A glass sensing stem, 2 mm thick and about 33 mm long, needs a body that holds it in a flow cell and can be changed by hand. From the floor of its seat, the seat is 9.2 mm wide and 7.9 mm deep. In the floor lies a 2.5 x 1 mm O-ring in a recess 0.75 mm deep, and the sample touches the stem's end inside this ring. Above the seat, from 8 to 17.9 mm, comes an M12 x 1 thread. A hollow nut screws into it; its bore is 7.3 mm, its threaded part 8.5 mm and its total length 16.5 mm. The stem is potted in, and has its contact pin at the outer end. Everything is at 37 °C and wetted by salt solutions. Four bodies go into each instrument, 1,200 a year.

At 1,200 a year of a round body with a long bore, moulding in ABS pays, and ABS bonds well to the potting.

The tip is 9 mm across at its root and tapers slightly, so it enters the 9.2 mm seat easily. Its face stops on the seat's floor. The O-ring's squeeze is then always 25%, however hard the nut is turned.

A collar of 10.6 mm passes through the M12 thread and takes the nut's push. Its top is 12 mm above the floor, so about 5 mm of the nut's thread is engaged. The 7 mm tail runs through the nut and ends at 34 mm, 5.5 mm beyond it, where fingers can pull.

A 2.05 mm hole in the tip centres the stem. Behind it the bore widens from 3.9 to 4.5 mm, which gives room for potting at both ends and lets the core pin draw out of the open end.

CAD program (FreeCAD, mm):

```python
"""Ion electrode."""

import math
import FreeCAD as App
import Part
from FreeCAD import Vector

DRAFT = 0.6
TIP_D, TIP_LONG, COLLAR_D, COLLAR_T, TAIL_D, ELECTRODE_LONG = 9, 10, 10.6, 2, 7, 34
ELECTRODE_BORE = (3.9, 4.5)
ELEMENT_D = 2
CAP_WALL = 0.8
FILM = (8.6, 0.1)


def turned(profile):
    """A section of (diameter, z) revolved about z."""
    points = [Vector(d / 2, 0, z) for d, z in profile]
    section = Part.Face(Part.makePolygon(points + points[:1]))
    return section.revolve(Vector(0, 0, 0), Vector(0, 0, 1), 360)


def drafted(size, deep, angle=DRAFT):
    return size - 2 * deep * math.tan(math.radians(angle))


CAP_FLOOR = FILM[1] + CAP_WALL
NUT_Z = TIP_LONG + COLLAR_T


def tip_d(d, z):
    """A tip narrows from its collar to its face."""
    return drafted(d, TIP_LONG - z)


def electrode_section(tip, face):
    """z = 0 is the floor of its seat, and z runs out to the front."""
    return [(tip_d(tip, face), face), (tip, TIP_LONG), (COLLAR_D, TIP_LONG), (COLLAR_D, NUT_Z), (TAIL_D, NUT_Z), (drafted(TAIL_D, ELECTRODE_LONG - NUT_Z), ELECTRODE_LONG),
            (ELECTRODE_BORE[1], ELECTRODE_LONG), (ELECTRODE_BORE[0], CAP_FLOOR)]


body = turned([*electrode_section(TIP_D, 0), (ELEMENT_D + 0.05, CAP_FLOOR), (ELEMENT_D + 0.05, 0)])

result = body
Part.show(result)
```
